Digits in a small three-ring counter advance through this pinion: once a turn, the ring above must move the ring below by a tenth of a turn, and lock it otherwise. Each counter has two, so 100,000 a year.

It runs on a fixed 2 mm rod, 9.8 mm from the rings' axis. The two pinions stand end to end at the rings' pitch of 6.5 mm, with 4 mm of free rod above the upper one. Heights are from the pinion's foot. Gearing is module 0.7, 25°, on a 20-tooth pitch; the rings' root radius is 6.1 mm, and their teeth are cut back to a tip radius of 7.57 mm.

- Lower ring, acetal: full gear from -0.2 to 1 mm, with its drum below.
- Upper ring, acetal or PA6: two teeth only, from 1.2 to 3.5 mm. A locking disc of 7.5 mm radius, with an 18° gap at those teeth, from 2.4 to 3.5 mm. Above 3.5 mm a drum of up to 7.72 mm radius.
- Frame: a cradle of 4 mm bore from 3.7 to 5.5 mm, which holds the pinion until the rod is in.

Forces are a few newtons at most.

A tenth of a turn is two teeth of twenty, so an eight-tooth pinion makes a quarter turn per carry and always stops in the same attitude. It is moulded in PBT-GF30: stiff for small teeth, and unlike the acetal and PA6 it runs against.

Every second tooth is short. The four short ones end at 2.2 mm, 0.2 mm under the locking disc. The four long ones reach 3.4 mm. Between carries two long teeth straddle the disc's edge and a short one lies beneath it, so the pinion cannot turn. At the disc's gap a long tooth can swing through.

All eight teeth mesh with the lower ring over 1 mm of height. Their tips are 3.5 mm in radius, 0.2 mm clear of the rings' roots.

The hub is 3.8 mm across, which fits the cradle and clears the drum. It is the full 6.5 mm long and so spaces the pinions on the rod. The bore is 2.1 mm with a lead-in.

The part in CadQuery (millimetres):

```python
"""Carry pinion."""

import math
import cadquery as cq

PLAY = 0.1
RING_PITCH = 6.5
COUNTER_MODULE = 0.7
CARRY_TEETH = 8
CARRY_HUB = 1.9
LOCK_Z, DRUM_Z, CARRY_DROP = 1.3, 2.4, 1.1  # locking disc and drum begin above a ring's foot, its pinion below it
ROD_D = 2
PRESSURE_ANGLE, BACKLASH = 25, 0.07


def polar(r, angle):
    return r * math.cos(math.radians(angle)), r * math.sin(math.radians(angle))


def tooth(module, count, root, tip, height):
    """An involute tooth on the x axis."""
    pitch = module * count / 2
    base = pitch * math.cos(math.radians(PRESSURE_ANGLE))
    roll = lambda r: math.sqrt(max(r / base, 1) ** 2 - 1) - math.acos(min(base / r, 1))
    half = lambda r: math.degrees((math.pi * module / 2 - BACKLASH) / 2 / pitch + roll(pitch) - roll(r))
    heel, middle = max(base, root), (max(base, root) + tip) / 2
    return (
        cq.Workplane("XY")
        .moveTo(*polar(root - 0.2, -half(heel)))
        .lineTo(*polar(heel, -half(heel)))
        .threePointArc(polar(middle, -half(middle)), polar(tip, -half(tip)))
        .lineTo(*polar(tip, half(tip)))
        .threePointArc(polar(middle, half(middle)), polar(heel, half(heel)))
        .lineTo(*polar(root - 0.2, half(heel)))
        .close()
        .extrude(height)
    )


tip, hole = COUNTER_MODULE * (CARRY_TEETH / 2 + 1), ROD_D / 2 + 0.05
short, long = CARRY_DROP + LOCK_Z - 2 * PLAY, CARRY_DROP + DRUM_Z - PLAY

pinion = cq.Workplane("XY").circle(CARRY_HUB).extrude(RING_PITCH)
pinion = pinion.union(cq.Workplane("XY").circle(2).extrude(long))
for k in range(CARRY_TEETH):
    height = long if k % 2 else short  # the long ones lie on the locking disc
    pinion = pinion.union(
        tooth(COUNTER_MODULE, CARRY_TEETH, 2, tip, height).rotate((0, 0, 0), (0, 0, 1), k * 360 / CARRY_TEETH)
    )

bore = (
    cq.Workplane("XZ")
    .polyline([(0, 0), (hole + 0.3, 0), (hole, 0.3), (hole, RING_PITCH), (0, RING_PITCH)])
    .close()
    .revolve(360, (0, 0), (0, 1))
)

result = pinion.cut(bore)
```
